- Keeps a strapped-down battery from sliding on a drone, and cushions it.
- Seat: the flat metal top of a bridge, 37 × 37 mm. Measured from its centre, the top starts to fall away 24.5 mm out along each diagonal, toward the four legs.
- Battery: flat-bottomed soft pack of up to 350 g, pulled down by a 20 mm strap that runs beneath the bridge.
- Load: 14 N down at full thrust, plus the strap's pull.
- It must stay on the bridge when the battery is lifted off.
- Outdoors in dry weather, 0 to 45 °C.
- Quantity: 1,500 a year.

Grip and a little give are all that is asked, so flat rubber will do. I use self-adhesive EPDM sheet, 1.5 mm thick, which needs no fastener and stays put when the battery comes off. One stroke of a steel-rule die cuts outline and windows together, with no mould to pay for.

The pad is 35 × 35 mm, 1 mm inside the bridge's edge all round, so a slightly crooked pad doesn't overhang. A full square corner would lie 24.7 mm from the centre, just past the point where the legs fall away. The corners are therefore cut back by 6.5 mm.

Four windows and a shallow notch in the front and rear edges leave about 860 mm² of rubber. At 14 N that is only 0.016 N/mm², so the pad is barely compressed by flight loads. Corners are rounded by 0.6 to 2 mm, which suits a bent steel rule.

The model, in build123d:

```python
"""Battery pad."""

import math
from build123d import *

PAD, PAD_T, PAD_CORNER = 35, 1.5, 6.5


def symmetric(half):
    """The corners of a whole outline from those of its +x half."""
    return half + [(-p[0], *p[1:]) for p in reversed(half) if p[0]]


def rounded(corners):
    """A face through corners (x, y) or (x, y, radius)."""
    area = sum(a[0] * b[1] - a[1] * b[0] for a, b in zip(corners, corners[1:] + corners[:1]))
    corners = corners if area > 0 else corners[::-1]
    points, ends, edges = [Vector(c[0], c[1]) for c in corners], [], []
    for k, (corner, p) in enumerate(zip(corners, points)):
        back, on = (points[k - 1] - p).normalized(), (points[(k + 1) % len(points)] - p).normalized()
        r, half = corner[2] if len(corner) > 2 else 0, math.radians(back.get_angle(on)) / 2
        ends.append((p + back * r / math.tan(half), p + (back + on).normalized() * r * (1 / math.sin(half) - 1), p + on * r / math.tan(half)))
    for (start, middle, end), following in zip(ends, ends[1:] + ends[:1]):
        if (end - start).length > 1e-6:
            edges.append(Edge.make_three_point_arc(start, middle, end))
        edges.append(Edge.make_line(end, following[0]))
    return Face(Wire(edges))


PAD_QUARTER = [(0, 3 - PAD / 2, 1), (3.5, -PAD / 2, 1), (PAD / 2 - PAD_CORNER, -PAD / 2, 2), (PAD / 2, PAD_CORNER - PAD / 2, 2)]
PAD_OUTLINE = symmetric(PAD_QUARTER + [(x, -y, r) for x, y, r in reversed(PAD_QUARTER)])
PAD_BAR = symmetric([(8.5, 12.3, 1), (13, 7.5, 0.6), (6.5, 4.8, 0.6), (5, 8.6, 0.6)])
PAD_DART = [(4.6, 0, 0.6), (9.6, -2.3, 0.6), (11.4, -1.2, 0.6), (11.4, 1.2, 0.6), (9.6, 2.3, 0.6)]
PAD_WINDOWS = [[(side * x, side * y, r) for x, y, r in window] for window in (PAD_BAR, PAD_DART) for side in (1, -1)]

with BuildPart() as pad:
    with BuildSketch():
        add(rounded(PAD_OUTLINE))
        add([rounded(window) for window in PAD_WINDOWS], mode=Mode.SUBTRACT)
    extrude(amount=PAD_T)

result = pad.part
```
